- Body of a 2:1 right-angle gearbox with an upright output shaft. Heights from its underside; the output axis is the origin.
- Platform's motor face at 65: 50 mm pilot 4.5 deep, M4 threads on a 70 circle at 45°.
- Bearing 6002, 32 outside, 50 to 59; the bevel wheel pushes it up. Seal, 26 outside, 61 to 68.
- A cover with the lower bearing enters from below: 41.96 across up to 17, with a 46.6 rim from 5.55 to 7.05, held by a 47 mm bore circlip.
- Bevel wheel: 40.7 across.
- Input flange at x = 33, axis at height 30: spigot 41.96 by 8.5 long, M4 screws at y = ±17, heights 5 and 55. The bevel pinion, 23 across, reaches inward.
- Brackets: M5 on a 34 square, both sides, centred at height 30.
- 7.6 N m out. Grease inside, mist outside.
- Width up to 70; 500 a year.

Two bores at right angles must meet truly, so the case is milled from one block of 6061-T6, 63 by 60 by 68 mm, and bronze anodised.

The shaft goes in from below with its wheel. The main room is therefore a straight 42 mm bore, 0.6 mm clear of the wheel. It ends at the 32 mm seat of the upper bearing, whose 24 mm lip takes the wheel's thrust. At the mouth, a 47 mm bore with a circlip groove holds the cover. The shoulder leaves the rim 0.15 mm, so that the circlip can enter.

The side bore is 42 mm for the spigot, with an O-ring groove at its edge, then a 30 mm window for the pinion.

A 3 mm high spigot on top fits the platform's pilot. The four long screws are sunk 22 mm, so M4 x 50 reaches 7 mm into the platform. Beside those counterbores the outer wall is only 1.5 mm.

The model, in CadQuery:

```python
"""Gearbox case."""

import math
import cadquery as cq

BREAK = 0.3  # broken edges and the mouths of holes
LEAD = 0.5  # lead-in of seats and spigots
EDGE = 0.8  # chamfer where the main room begins, at the cover's shoulder
PILOT_PLAY = 0.04  # off each spigot
POINT = 140  # drills' point angle
PITCH = {2.5: 0.45, 3: 0.5, 4: 0.7, 5: 0.8, 8: 1.25}
CLEAR = {3: 3.4, 4: 4.5, 5: 5.5}
COUNTERBORE = {3: 6, 4: 7.5, 5: 9}
SCREW_TAP = 8.5  # M4 thread in aluminium, for 7 of screw
GLAND_DEEP = 1.15
GLAND_WIDE = 2
SPIGOT_RING = 42
SPIGOT_GLAND = SPIGOT_RING + 2 * GLAND_WIDE
B7904 = (20, 37, 9)
B6002 = (15, 32, 9)
SHAFT_SEAL = (15, 26, 7)
HUB_SHIM = (20, 25, 1.5)
BLOCK = 60
BLOCK_R = 4
MOTOR_PILOT = 50
MOTOR_PCD = 70
JOINT_SPOTS = [(sx * 25, sy * 17) for sx, sy in ((1, 1), (-1, 1), (-1, -1), (1, -1))]  # M4 that hold the input flange
ADAPTER_T = 16
INPUT_L = 32
INPUT_SPIGOT = 42
NUT_Z = ADAPTER_T
NUT_T = 5
REAR_Z = NUT_Z + NUT_T
LAND_Z = REAR_Z + B7904[2]
FRONT_Z = LAND_Z + HUB_SHIM[2]
INPUT_COLLAR_Z = FRONT_Z + B7904[2]
CASE_H, CASE_FRONT, CASE_COVE, CASE_PILOT = 65, 33, 3, 3
INPUT_Z = BLOCK / 2
SIDE_PITCH, SIDE_TAP = 34, 7
SIDE_SPOTS = [(sx * SIDE_PITCH / 2, INPUT_Z + sz * SIDE_PITCH / 2) for sx, sz in ((1, 1), (-1, 1), (-1, -1), (1, -1))]  # M5
CASE_SINK, CASE_ROOM, CASE_WINDOW, CASE_LIP = 22, 42, 30, 24
INPUT_FACE = CASE_FRONT + INPUT_L
SPIGOT_FLOOR = INPUT_FACE - INPUT_COLLAR_Z - 0.5
UPPER_Z = 50
UPPER_TOP = UPPER_Z + B6002[2]
CASE_TOP = CASE_H + CASE_PILOT
CASE_MOUTH = 47
BORE_CLIP_Z = 3.8
BORE_CLIP_GROOVE = 49.5
BORE_CLIP_SLOT = 1.85
COVER_RIM = 7.05
CASE_SHOULDER = COVER_RIM + 0.15  # leaves the circlip room to enter; the cover's shim holds the rim down on it


def on_circle(diameter, count, first=0.0):
    turns = [math.radians(first + 360 * k / count) for k in range(count)]
    return [(diameter / 2 * math.cos(t), diameter / 2 * math.sin(t)) for t in turns]


MOTOR_SPOTS = on_circle(MOTOR_PCD, 4, 45)


def half_section(corners):
    """Half of a round piece, from corners (diameter, height) or (diameter, height, chamfer)."""
    return cq.Workplane("XZ").polyline([(d / 2, z) for d, z in chamfered(corners)]).close()


def chamfered(corners):
    points = []
    for k, (d, z, *cut) in enumerate(corners):
        for near in (corners[k - 1], corners[(k + 1) % len(corners)]) if cut else ():
            share = cut[0] / math.hypot((near[0] - d) / 2, near[1] - z)
            points.append((d + (near[0] - d) * share, z + (near[1] - z) * share))
        points += [] if cut else [(d, z)]
    return points


def hole(*steps, blind=False, lead=BREAK, up=False):
    """A stepped hole, steps (diameter, depth) from a face at z = 0; it runs down, or up from an underside."""
    corners, above = [(0, 0), (steps[0][0] + 2 * lead, 0)], lead
    for d, depth in steps:
        corners += [(d, above), (d, depth)]
        above = depth
    corners.append((0, above + blind * d / 2 / math.tan(math.radians(POINT / 2))))
    return half_section([(d, z if up else -z) for d, z in dict.fromkeys(corners)]).revolve(360, (0, 0, 0), (0, 1, 0))


def core(size):
    return round((size - PITCH[size]) * 20) / 20


def drill_depth(size, deep):
    return deep + 2 * PITCH[size]


def tapped(size, deep, up=False):
    return hole((size, deep), (core(size), drill_depth(size, deep)), blind=True, lead=0.2, up=up)


def counterbored(size, sink, through):
    return hole((COUNTERBORE[size], sink), (CLEAR[size], through), lead=0.2, up=True)


def at(workplane, spots, tool):
    """The tool set at each spot of a workplane."""
    return workplane.pushPoints(spots).eachpoint(lambda loc: tool.val().moved(loc), True)


seal_seat, groove = CASE_TOP - SHAFT_SEAL[2], BORE_CLIP_Z + BORE_CLIP_SLOT
case = (
    cq.Workplane("XY", origin=(-BLOCK / 2, 0, 0))
    .box(BLOCK / 2 + CASE_FRONT, BLOCK, CASE_H, centered=(False, True, False))
    .edges("|Z and <X")
    .fillet(BLOCK_R)
)

# a cove from the top face down to the input flange
cove = (
    cq.Workplane("XZ")
    .center(CASE_FRONT, BLOCK + 2 * CASE_COVE)
    .slot2D(4 * CASE_COVE, 2 * CASE_COVE, 90)
    .extrude(BLOCK, both=True)
)
case = case.cut(cove)

pilot = [(0, CASE_H), (MOTOR_PILOT - PILOT_PLAY, CASE_H), (MOTOR_PILOT - PILOT_PLAY, CASE_TOP, LEAD), (0, CASE_TOP)]
case = case.union(half_section(pilot).revolve(360, (0, 0, 0), (0, 1, 0)))

room = [(0, 0), (CASE_MOUTH + 2 * LEAD, 0), (CASE_MOUTH, LEAD), (CASE_MOUTH, BORE_CLIP_Z), (BORE_CLIP_GROOVE, BORE_CLIP_Z), (BORE_CLIP_GROOVE, groove),
        (CASE_MOUTH, groove), (CASE_MOUTH, CASE_SHOULDER), (CASE_ROOM, CASE_SHOULDER, EDGE),
        (CASE_ROOM, UPPER_Z), (B6002[1], UPPER_Z, LEAD), (B6002[1], UPPER_TOP), (CASE_LIP, UPPER_TOP), (CASE_LIP, seal_seat), (SHAFT_SEAL[1], seal_seat),
        (SHAFT_SEAL[1], CASE_TOP - LEAD), (SHAFT_SEAL[1] + 2 * LEAD, CASE_TOP), (0, CASE_TOP)]
case = case.cut(half_section(room).revolve(360, (0, 0, 0), (0, 1, 0)))

input_flange = cq.Plane(origin=(CASE_FRONT, 0, INPUT_Z), xDir=(0, 0, -1), normal=(1, 0, 0))
window = hole((SPIGOT_GLAND, GLAND_DEEP), (INPUT_SPIGOT, CASE_FRONT - SPIGOT_FLOOR), (CASE_WINDOW, CASE_FRONT - CASE_WINDOW / 4), lead=0)
case = case.cut(at(cq.Workplane(input_flange), [(0, 0)], window))
case = case.cut(at(cq.Workplane(input_flange), JOINT_SPOTS, tapped(4, SCREW_TAP)))

case = case.cut(at(cq.Workplane("XY"), MOTOR_SPOTS, counterbored(4, CASE_SINK, CASE_H)))

for side in (-1, 1):
    face = cq.Workplane("XZ", origin=(0, side * BLOCK / 2, 0))
    case = case.cut(at(face, SIDE_SPOTS, tapped(5, SIDE_TAP, up=side > 0)))

result = case
```
